Design the body of a robot's forearm, which joins an elbow bracket to a wrist. It works outdoors in rain. Distances run forward from the elbow bracket's face; heights are from the forearm's middle.

- Elbow end: a block 35.8 wide, 65.8 high and 20 long stands on that face, with M4 threads in both sides at 10 mm, heights ±14.
- Wrist end: a plate, 35.8 wide and 65.8 high, enters 22 mm and stops with its rim at 102. Its M3 threads lie at 92: one in each side at height 16.5, one on top.
- A servo, 35 wide and 58 high, sits inside from 39 to 80, centred in height.
- From above enter a 6 mm hose at 31, and a lead and four cores at 43.
- The hose leaves downward at 31 through an M6 fitting.
- Water that gets in must get out.
- Worst load: 110 N upward, 158 mm from the elbow bracket's face.
- Quantity: three a year.

The servo and the two end pieces ask for a hollow about 36 by 66 mm. Stock rectangular tube of 40 x 70 with 2 mm walls has just that, so I saw 102 mm of 6063 and drill it in a jig; nothing needs milling. Extruded tube varies by a few tenths, though, and the end pieces have only 0.1 mm on each side, so the hollow is measured first and both are milled 0.2 mm smaller than it. The servo gets 0.5 mm on each side. Black anodising protects it outdoors.

Strength is no issue: 110 N at 158 mm is 17 N m, which gives about 2.5 MPa.

Four 4.5 mm holes at the elbow end and three of 3.4 mm at the wrist end match the threads inside. Both joints can be undone from outside.

One 25 mm hole in the top, centred at 37, takes hose, lead and cores together. A single grommet can then seal them all, where separate holes would each need one. The hose's fitting gets a 6.6 mm hole in the floor, straight below its entry. Two 4.5 mm drains in the floor, at 43 and 73, let out what still gets in.

The model, in OpenSCAD:

```openscad
// Forearm tube. z runs forward from the elbow bracket's face, and y runs up.
//
// FOREARM_FITTING, FOREARM_DRAINS, FOREARM_START, FOREARM_END and ROLL_SCREW_AT count from the elbow's axis, 92 behind that face.

$fn = 96;
eps = 0.01;

// ISO 273 medium
CLEAR_3 = 3.4;
CLEAR_4 = 4.5;
CLEAR_6 = 6.6;

WEB_T = 10;
ELBOW_REACH = 82;
TUBE_H = 70;
TUBE_W = 40;
TUBE_WALL = 2;
TUBE_R = 4;
PLUG_L = 20;
PLUG_SCREW_Z = 14;
FOREARM_FITTING = 123;
FOREARM_WAY_Z = 37;
FOREARM_WAY_D = 25;
DRAIN_D = 4.5;
FOREARM_DRAINS = [135, 165];  // in the forearm's floor
FOREARM_START = ELBOW_REACH + WEB_T;
FOREARM_END = 196;
ROLL_PLATE_T = 24;
ROLL_RIM_T = 2;
ROLL_SCREW_Z = 16.5;

FOREARM_L = FOREARM_END - ROLL_RIM_T - FOREARM_START;
ROLL_SCREW_AT = FOREARM_END - ROLL_PLATE_T / 2;

module rounded_rectangle(w, h, r) {
    offset(r = r)
        square([w - 2 * r, h - 2 * r], center = true);
}

// Through both side walls
module side_hole(y, z, d) {
    translate([-TUBE_W / 2 - eps, y, z])
        rotate([0, 90, 0])
            cylinder(d = d, h = TUBE_W + 2 * eps);
}

module top_hole(z, d) {
    translate([0, TUBE_H / 2 + eps, z])
        rotate([90, 0, 0])
            cylinder(d = d, h = TUBE_WALL + 2 * eps);
}

module floor_hole(z, d) {
    translate([0, -TUBE_H / 2 - eps, z])
        rotate([-90, 0, 0])
            cylinder(d = d, h = TUBE_WALL + 2 * eps);
}

module arm_tube(length) {
    difference() {
        linear_extrude(height = length)
            difference() {
                rounded_rectangle(TUBE_W, TUBE_H, TUBE_R);
                rounded_rectangle(TUBE_W - 2 * TUBE_WALL, TUBE_H - 2 * TUBE_WALL, TUBE_R - TUBE_WALL);
            }
        for (y = [-PLUG_SCREW_Z, PLUG_SCREW_Z])
            side_hole(y, PLUG_L / 2, CLEAR_4);
    }
}

difference() {
    arm_tube(FOREARM_L);
    side_hole(ROLL_SCREW_Z, ROLL_SCREW_AT - FOREARM_START, CLEAR_3);
    top_hole(ROLL_SCREW_AT - FOREARM_START, CLEAR_3);
    top_hole(FOREARM_WAY_Z, FOREARM_WAY_D);  // the wrist's leads and hose pass here
    floor_hole(FOREARM_FITTING - FOREARM_START, CLEAR_6);
    for (along = FOREARM_DRAINS)
        floor_hole(along - FOREARM_START, DRAIN_D);
}
```
